When the door of an RF plasma machine opens, two microswitches must cut the power. Each is pressed by a pin on the door; design that pin.

- Datum: the rear face of the door's 2 mm sheet, with the door shut. The sheet has a 4.5 mm hole on the pin's axis.
- The pin stands on a washer 1.6 mm thick, 12 mm in diameter, with a 4.3 mm hole.
- It passes through a 10 mm hole in the front panel, which lies 8 to 11 mm behind the datum.
- The switch's plunger is 3.2 mm in diameter, and its free tip is 20 mm behind the datum. The shut door must press it in by 1.8 mm; its full travel is 2.2 mm.
- The door swings on an upright hinge 535 mm to the side and 4 mm behind the datum. The pin must enter the panel without touching it.
- With the door open the pin is within reach of hands and cloths.
- It is pressed at every loading, so its length must not wear away.
- 80 pins a year.

Length is what matters here. The tip must reach 20 + 1.8 = 21.8 mm behind the door's sheet. Less the 1.6 mm washer, the pin is 20.2 mm long. The switch then keeps 0.4 mm of travel in reserve.

The pin is 7 mm in diameter. In the 10 mm hole that leaves 1.5 mm all round, while the door's swing moves the tip sideways by only about 0.3 mm as it enters. A 0.5 mm chamfer leads it in and leaves a flat tip of 6 mm. Against a 3.2 mm plunger, this flat forgives (6 − 3.2)/2 = 1.4 mm of misalignment.

An M4 thread, 9 mm deep, is cut in the base, so a screw from the other side of the sheet holds the pin. The drilled hole ends about 12 mm in, and the tip stays solid.

It is turned from stainless 303, which machines easily. The bare metal has no plating or paint to wear off the tip and shorten the pin.

The part in build123d (millimetres):

```python
"""Interlock pin. Its base, on the washer, is z = 0, 1.6 behind the rear face of the door's sheet; z runs toward the switch."""

from functools import cache
from build123d import *

FRONT = 930  # outer face of the front panel
KNUCKLE = 8
DOOR_BACK = FRONT + KNUCKLE
DOOR_SWITCH_Y = FRONT - 12
SWITCH_PRESSED = 1.8
PIN_WASHER = (12, 4.3, 1.6)
PIN_D, PIN_L = 7, DOOR_BACK - PIN_WASHER[2] - DOOR_SWITCH_Y + SWITCH_PRESSED
TAP_DRILL = {3: 2.5, 4: 3.3, 5: 4.2, 6: 5, 8: 6.8}
TAP_DEEP, RUN_OUT, DRILL_POINT = {3: 9, 4: 9, 5: 10.5, 8: 18}, 2, 0.3  # a blind thread's depth, the drill's way beyond it, its point in diameters
UP = (Align.CENTER, Align.CENTER, Align.MIN)
DOWN = (Align.CENTER, Align.CENTER, Align.MAX)
UNDERSIDE = Rot(180, 0, 0)


def rod(d, start, end, place=Location(), mode=Mode.ADD):
    """A round along the z of place."""
    with Locations(place * Pos(0, 0, start)):
        Cylinder(d / 2, end - start, align=UP, mode=mode)


def blind(d, depth, *places):
    """Drilled holes down from these places, which end in the drill's point."""
    with Locations(*places):
        Cylinder(d / 2, depth, align=DOWN, mode=Mode.SUBTRACT)
        with Locations((0, 0, -depth)):
            Cone(0, d / 2, DRILL_POINT * d, align=DOWN, mode=Mode.SUBTRACT)


def blind_thread(d, *places, depth=None):
    with Locations(*places):
        Cylinder(d / 2, depth or TAP_DEEP[d], align=DOWN, mode=Mode.SUBTRACT)
    blind(TAP_DRILL[d], (depth or TAP_DEEP[d]) + RUN_OUT, *places)


def ends_of(part):
    """The edges of a turned piece's two end faces."""
    levels = part.edges().filter_by(GeomType.CIRCLE).group_by(Axis.Z)
    return levels[0] + levels[-1]


@cache
def make_interlock_pin():
    with BuildPart() as pin:
        rod(PIN_D, 0, PIN_L)
        chamfer(ends_of(pin)[-1], 0.5)
        blind_thread(4, UNDERSIDE)
    return pin.part


result = make_interlock_pin()
```
